The dock's cabinet needs closing underneath. This part closes half of it; a second one, turned round, closes the rest.

Take the middle of the frame as datum, x across and y along. The frame's underside is flat, 1,970 mm across and 2,794 long over its outer rails, which are 50 wide. A cross beam, also 50 wide, lies on the middle line, and another at y = 1,000. In each corner a post 75 mm square, with its foot plate, reaches 22 mm below the rails.

Nothing stands on the floor. It keeps out spray, leaves and animals. Rain does fall through the landing deck above, so water must not collect in any bay between the beams. The underside faces wet ground all year. Quantity: 24 a year.

With no load to carry, the floor can be thin: 1.2 mm 5052 sheet, laser-cut and powder coated, at about 9 kg (2.7 m² × 1.2 mm × 2.7 g/cm³).

The sheet measures 1,958 × 1,390 mm, which fits a 1.5 × 3 m stock sheet. It stays 6 mm inside the frame's outer faces. Its outer corners are notched to clear the posts by 4 mm, because the posts reach below the rails and would hold the sheet off them.

Fourteen 5.1 mm holes take blind rivets. The row along the middle beam sits 12 mm off the centre line, so that both halves share one 50 mm beam. Twelve drain slots, 5 mm wide and 20 long, lie in two rows, one on each side of the beam at 1,000, so each bay empties to the ground. The pattern is symmetrical about x = 0, and the same piece serves both halves.

Mice set the size of the drains and notches. A young one gets through about 6 mm, so it would pass a round 10 mm drain, and also a notch that cleared the post by 6 mm, which would leave a gap open to the inside, 31 mm long each way. Each drain is therefore a slot 5 mm wide and 20 long, which has no less area than the round hole (95 mm² against 79), and the notches clear the posts by 4 mm, with their inner corners rounded to 10 mm. The posts' own corners have a radius of 6 mm, so a 3 mm corner would leave nearly 7 mm open there; 10 mm keeps the gap at 4 all the way round.

The model, in build123d:

```python
"""Floor."""

import math
from itertools import pairwise
from build123d import *

LEFT, RIGHT = FRONT, REAR = BOTH = (-1, 1)
Z = Vector(0, 0, 1)
RIVET_HOLE = 5.1
FRAME_X = 985
FRAME_Y = 1397
POST = (75, 75, 3)
SILL = (50, 50, 3)
END_SPAN = 2 * (FRAME_X - POST[0])
SIDE_SPAN = 2 * (FRAME_Y - POST[0])
BEAM_Y = 1000  # floor beams lie here and in the middle
FLOOR_T = 1.2
FLOOR_RIVETS_X, FLOOR_RIVETS_Y, FLOOR_LAP = (-780, -260, 260, 780), (350, 750, 1150), 12


def rounded(outline, radii=0):
    """A polygon with a radius at each corner."""
    points, runs = [Vector(p) for p in outline], []
    for k, (p, r) in enumerate(zip(points, radii if isinstance(radii, list) else [radii] * len(points))):
        a, b = (points[k - 1] - p).normalized(), (points[(k + 1) % len(points)] - p).normalized()
        half = math.radians(a.get_angle(b)) / 2
        runs.append((p + a * r / math.tan(half), p + (a + b).normalized() * (r / math.sin(half) - r), p + b * r / math.tan(half)) if r else (p,))
    edges = []
    for before, run in pairwise([runs[-1], *runs]):
        if before[-1] != run[0]:
            edges.append(Edge.make_line(before[-1], run[0]))
        if len(run) > 1:
            edges.append(Edge.make_three_point_arc(*run))
    return Face(Wire(edges))


def boss(d, z0, z1, spots=((0, 0),), plane=Plane.XY, mode=Mode.ADD):
    with Locations(*(plane.location * Pos(x, y, (z0 + z1) / 2) for x, y in spots)):
        Cylinder(d / 2, abs(z1 - z0), mode=mode)


def holes(d, z0, z1, spots=((0, 0),), plane=Plane.XY):
    boss(d, z0, z1, spots, plane, Mode.SUBTRACT)


def floor_rivets():
    return [(x, y) for x in FLOOR_RIVETS_X for y in (FLOOR_LAP, FRAME_Y - SILL[0] / 2)] + [(k * (FRAME_X - SILL[0] / 2), y) for k in BOTH for y in FLOOR_RIVETS_Y]


x, y, notch_x, notch_y = FRAME_X - 6, FRAME_Y - 6, END_SPAN / 2 - 4, SIDE_SPAN / 2 - 4  # no mouse gets past the posts
with BuildPart() as floor:
    extrude(rounded([(-x, 1), (x, 1), (x, notch_y), (notch_x, notch_y), (notch_x, y), (-notch_x, y), (-notch_x, notch_y), (-x, notch_y)],
                    [3, 3, 3, 10, 3, 3, 10, 3]), FLOOR_T, dir=Z)  # the notches follow the posts' round corners
    holes(RIVET_HOLE, 0, FLOOR_T, floor_rivets())
    with BuildSketch():  # every bay drains to the ground, through slots too narrow for a mouse
        with Locations(*[(k * u, v) for k in BOTH for u in (80, 480, 880) for v in (BEAM_Y / 2, (BEAM_Y + y) / 2)]):
            SlotOverall(20, 5)
    extrude(amount=FLOOR_T, mode=Mode.SUBTRACT)

result = floor.part
```
